Each leg of a small quadcopter is a pair of upright plates, 10 mm apart, screwed together with M3 spacers. This is one plate; 2,400 are needed a year. Heights z are from the floor, distances r from the craft's centre.

The plate is pushed sideways over the arm's motor pad, which is 5 ±0.1 mm thick, has its underside at z = 58 and runs from r = 92.1 to 128.9. Motor screw heads hang 1.65 mm below the pad between r = 102.5 and 119.5. The motor's turning bell starts at z = 68.5 and spans r = 96.7 to 125.3. Propellers turn above z = 81.5.

The leg also holds a springy LED strip that forms a ring round the craft: r = 79.5 to 82, z = 45 to 51.5.

In a hard landing the floor pushes up with 113 N per plate. Keep the mass low, because every gram costs flight time.

The foot is at r = 107, below the motor pad, so the 113 N go up into the arm and hardly twist the leg. That allows thin sheet: 1.6 mm glass-epoxy (FR4), drilled and routed with the warp upright. A large window leaves two struts that meet at the foot.

The slot is 5.2 mm high and 37 mm long. The thickest pad still has 0.1 mm of play. Round reliefs in its corners let the pad's square edges seat. Below the pad the slot deepens by 3 mm, which clears the screw heads.

Two ears rise past the motor to z = 74.5, on either side of the bell. Each has a screw hole at z = 70.5, so the pair is tied together above the arm as well as below. Two more holes sit at z = 51 and just above the foot.

On the inner side a hook carries the LED strip on a ledge at z = 45. The strip springs in through a gap of about 5.6 mm.

The part in CadQuery (millimetres):

```python
"""Leg plate, lying flat: x is the distance r from the craft's centre, y the height z from the floor."""

import cadquery as cq

LIGHT_SHEET = 1.6
HOLE_M3 = 3.2
RELIEF_R = 1.1  # lets a square edge into a routed corner
FIT = 0.1  # play on each side of a tongue in its slot
ROTOR_R = 111
ARM_Z = 58
ARM_T = 5
PAD_FROM = 92
PAD_TO = 129
ARM_TOP = ARM_Z + ARM_T
LEG_SCREWS = [(134, 70.5), (88, 70.5), (90, 51), (107, 6)]
LEG_TOP, LEG_IN, LEG_OUT = 74.5, 82, 139
RING_Z = 45


def rounded(corners):
    """An outline through corners (x, y, radius)."""
    points = [corner[:2] for corner in corners]
    outline = cq.Sketch().polygon(points + points[:1])
    for x, y, radius in corners:
        if radius:
            outline.reset().vertices(cq.selectors.NearestToPointSelector((x, y, 0))).fillet(radius)
    return outline.reset()


def reliefs(corners):
    """Centres of the reliefs at corners (x, y, way in x, way in y); the ways point out of the material."""
    step = 0.6 * RELIEF_R
    return [(x + i * step, y + j * step) for x, y, i, j in corners]


slot_top = ARM_TOP + 2 * FIT
belly = [(102.5, 0, 5), (110, 0, 6), (LEG_OUT, 29, 80)]
outer_ear = [(LEG_OUT, LEG_TOP, 4.5), (129.5, LEG_TOP, 4), (129.5, 68.5, 1.2), (125, 68.5, 1.5), (125, slot_top, 0.5)]
slot = [(PAD_TO, slot_top, 0), (PAD_TO, ARM_Z, 0), (ROTOR_R + 12, ARM_Z, 1.5), (ROTOR_R + 9.5, 55, 1.5), (ROTOR_R - 9.5, 55, 1.5), (ROTOR_R - 12, ARM_Z, 1.5), (PAD_FROM, ARM_Z, 0), (PAD_FROM, slot_top, 0)]
inner_ear = [(97, slot_top, 0.5), (97, 66.5, 1), (94, 66.5, 1.2), (94, LEG_TOP, 3), (LEG_IN, LEG_TOP, 3), (LEG_IN, 59, 2)]
hook = [(73.5, 57.5, 7), (73.5, 41.5, 5), (83, 41.5, 1.5), (83, RING_Z, 1.5), (76.5, RING_Z, 2), (76.5, 55, 3.5), (84, 55, 3.5)]
shin = [(96, 29, 100)]
window = [(97.5, 47.5, 2.5), (105, 31, 40), (108.5, 13.5, 2.5), (124.5, 29, 30), (126.5, 47.5, 2.5)]

result = (
    cq.Workplane("XY")
    .placeSketch(rounded(belly + outer_ear + slot + inner_ear + hook + shin))
    .extrude(LIGHT_SHEET)
    .cut(cq.Workplane("XY").placeSketch(rounded(window)).extrude(LIGHT_SHEET))
    .pushPoints(reliefs([(x, z, i, j) for x, i in ((PAD_FROM, 1), (PAD_TO, -1)) for z, j in ((ARM_Z, 1), (slot_top, -1))]))
    .circle(RELIEF_R)
    .cutBlind(LIGHT_SHEET)
    .pushPoints(LEG_SCREWS)
    .circle(HOLE_M3 / 2)
    .cutBlind(LIGHT_SHEET)
)
```
